- One of five equal plates in an arc chute. When a 400 V switch opens, they draw the arc off the blades' tips, divide it and cool its gas.
- Datum: the blades' swing axis for lengths, the pole's centre line for widths; all in mm.
- On each side of the centre line one blade fills 10 to 18 and another 34 to 42. Their corners sweep a radius of 58 past the plates and must not touch them.
- The plates stand at a pitch of 6.5. The nearest lies 10.5 from the plane through the axis in which the closed blades lie.
- Two insulating cheeks, 2 thick and 86 apart, hold the plates. Each has a slot 10 x 1.5 per plate, from 72 to 82.
- The housing's end wall, at 88, has vents through which the gas leaves between the plates.
- Indoor plant room, damp at times.
- 24,000 a year.

An arc is drawn toward magnetic steel, so the plate is DC01 sheet, zinc plated against rust. It's flat, and 24,000 a year pay for a blanking die. At 1.5 mm thick it fits the cheeks' slots and leaves 5 mm between plates for the gas.

Three legs reach in to 46 mm from the axis, so the blades' tips, at 58, pass between steel as they part from their contacts. The middle leg is 14 wide and the outer two are 10. That leaves 3 mm between each leg and the blade beside it. The notches end at 61, more than 3 mm beyond the sweep of the tips.

Behind the legs the plate is a closed band, 86 wide, that runs to 87, just short of the vented wall. The gas must therefore cross the cool steel before it gets out. A tab on each side, 10 long and 2 proud, fills the cheek's slot and sets the plate's place.

The model, in CadQuery:

```python
"""Splitter plate. The blades' tips sweep past its three legs, which draw the arc in."""

import cadquery as cq

POLE_HEIGHT = 186
POLE_WALL = 5
BLADE = 8
BLADE_LENGTH = 114
INNER_FACE = 10
OUTER_FACE = 34
SPLITTER = 1.5
SPLITTER_WIDTH = 86
SPLITTER_FOOT = 46
SPLITTER_TAB = (72, 82)
CHEEK = 2

POLE_INSIDE = POLE_HEIGHT / 2 - POLE_WALL

edge, (tab_low, tab_high), throat, foot = SPLITTER_WIDTH / 2, SPLITTER_TAB, BLADE_LENGTH / 2 + 4, SPLITTER_FOOT
middle, inner, outer = INNER_FACE - 3, INNER_FACE + BLADE + 3, OUTER_FACE - 3
half = [(middle, foot), (middle, throat), (inner, throat), (inner, foot), (outer, foot), (outer, throat), (edge, throat),
        (edge, tab_low), (edge + CHEEK, tab_low), (edge + CHEEK, tab_high), (edge, tab_high), (edge, POLE_INSIDE - 1)]
plate = cq.Workplane("XY").polyline([*half, *[(-x, y) for x, y in half[::-1]]]).close().extrude(SPLITTER)

result = plate
```
